A crawler's drive module swings up to 20° each way, slowly and often, on two stainless journals. Design the bearing for one of them.

Measure from the inner face of the aluminium block that holds it. The block has a 30 mm H7 bore, 22 mm long. The journal is 24.92 mm in diameter; its shoulder, 36 mm across, stands 3.25 mm in front of the face, and its full diameter ends 20 mm behind the face. The shoulder must bear on your part, not on the block.

Worst load, in a fall arrest: 4 kN across the axis and 5 kN along it. It works in salt water and grit, and nobody will grease it on a hull. We fit 600 a year.

Slow swinging under load in dirty water suits a plain bearing; rolling elements would dent and rust at one spot. I turn it from phosphor bronze, which runs on stainless steel without seizing and tolerates some grit.

The bore is 25 mm once pressed in, 0.08 mm over the journal. Across the axis the pressure is 4,000 / (25 x 20) = 8 MPa, low for this bronze. The outside is 30.07 mm, so that it holds in its bore, with a smaller lead at the entering end. The sleeve is 21 mm long and stays inside the 22 mm block.

In salt water bare bronze makes the aluminium around it corrode, and a plain press fit would let the water into the seat. So I have it pressed in with retaining compound all over the sleeve and under the flange, which seals the seat. Paint then covers the seam between the two metals at both ends, and the block's faces around it, because the bore and the flange's front must stay bare to run on the journal. Where that paint chips, the block can corrode again, so it needs touching up.

A flange 38 mm across and 3 mm thick takes the thrust. The 36 mm shoulder bears on it outside the bore's chamfer: 5,000 N over 487 mm² is 10 MPa. Against the 3.25 mm gap the flange leaves 0.25 mm of play, so the joint can't bind.

CAD program (CadQuery, mm):

```python
"""Roll bush."""

import cadquery as cq

PIVOT_T = 22
ROLL_BUSH_D = 30


def turn(section):
    """Revolves a half section of (diameter, z) about z."""
    return cq.Workplane("XZ").polyline([(d / 2, z) for d, z in section]).close().revolve(360, (0, 0), (0, 1))


def bush_section(bore, outside, length, flange_d, flange_t):
    """The bore has its size as pressed in."""
    return [(bore, -length), (outside - 1, -length), (outside + 0.07, 1 - length), (outside + 0.07, 0), (flange_d, 0), (flange_d, flange_t), (bore + 1, flange_t), (bore, flange_t - 0.5)]


# Pressed in with retaining compound; then the seams and the block's faces around them are painted, but not the bore or the flange's front
ROLL_BUSH_SECTION = bush_section(25, ROLL_BUSH_D, PIVOT_T - 1, 38, 3)

result = turn(ROLL_BUSH_SECTION)
```
